This part opens and shuts the outlet of a soft-serve freezer. It slides upright in a 25 mm bore in a plastic head. Heights are from the barrel's axis. The bore runs from -65 to 65. Ice cream enters from the side by a 16 mm port centred at -35, at up to 0.5 bar. Below the port a seat fills the bore up to -45; its own 17 mm bore is cylindrical from -61 to -49. Shut, the part must seal in that bore, and nothing may leak out at the top in any position. It rises 25 mm to open.

Above, a 16 mm push rod moves it with 300 N both ways. With the outlet shut the rod's end is at 85, and its 6.8 mm cross hole at 94. A 6 mm pull pin with 30 mm grip joins them. Staff take it apart by hand daily, sliding it forward off the rod. It touches food. 200 a year.

Food contact, sliding and daily handling suit acetal: it needs no coating and doesn't scratch the bore. It is turned in one piece, 165 mm long.

The 16.7 mm nose enters the seat, and a 14 x 2 O-ring at -56 to -53 seals in its cylindrical part. The 24.8 mm body has a 20 x 3 O-ring at 3 to 7. Lifted by 25 mm, that ring is still inside the bore, and it stays above the port, so no edge cuts it.

The top is 29.5 mm across, to match the pin's grip, with a milled slot 16.2 wide and 20 deep. The rod pushes on the slot's floor and lifts by the pin. The slot is open front and back, so with the pin out the piston slides forward. On lifting, the pin presses on two cheeks of 6.65 mm: 300 / (2 x 6.65 x 6) = 3.8 MPa, which acetal bears well.

CAD program (CadQuery, mm):

```python
"""Piston. Its nose shuts the seat below the port, and its upper ring stays above the port. With the pin pulled, its fork slides forward off the push rod."""

import cadquery as cq

HEAD_H = 130
VALVE_D = 25
SEAT_BORE = 17
SEAT_L = 20
PISTON_Z = (-60, 105)
VALVE_PINS = (94, 250)
FORK_D, FORK_L, FORK_W, FORK_DEPTH, PULL_PIN_HOLE = 29.5, 35, 16.2, 20, 6.1  # the push rod bears on the fork's floor, and lifts it by the pin
PISTON_GROOVES = {14: (-56, -53), 20: (3, 7)}  # O-rings 14 x 2 and 20 x 3


def turned(profile):
    """Revolves a profile of (diameter, z) points about z."""
    points = [(d / 2, z) for d, z in profile]
    return cq.Workplane("XZ").polyline(points).close().revolve(360, (0, 0), (0, 1))


def ring(outer, bore, z0, z1):
    return cq.Workplane("XY", origin=(0, 0, z0)).circle(outer / 2).circle(bore / 2).extrude(z1 - z0)


(foot, top), body, nose, shoulder = PISTON_Z, VALVE_D - 0.2, SEAT_BORE - 0.3, SEAT_L + 2 - HEAD_H / 2
piston = turned([(0, foot), (nose - 1, foot), (nose, foot + 1), (nose, shoulder), (body - 1, shoulder), (body, shoulder + 1), (body, top - FORK_L), (FORK_D, top - FORK_L),
                 (FORK_D, top - 1), (FORK_D - 2, top), (0, top)])
for root, ends in PISTON_GROOVES.items():
    piston = piston.cut(ring(VALVE_D, root, *ends))

fork_slot = cq.Workplane("XY", origin=(0, 0, top - FORK_DEPTH)).rect(FORK_W, FORK_D + 2).extrude(FORK_DEPTH)
pull_pin_hole = cq.Workplane("YZ", origin=(0, 0, VALVE_PINS[0])).circle(PULL_PIN_HOLE / 2).extrude(FORK_D, both=True)
piston = piston.cut(fork_slot).cut(pull_pin_hole)

result = piston
```
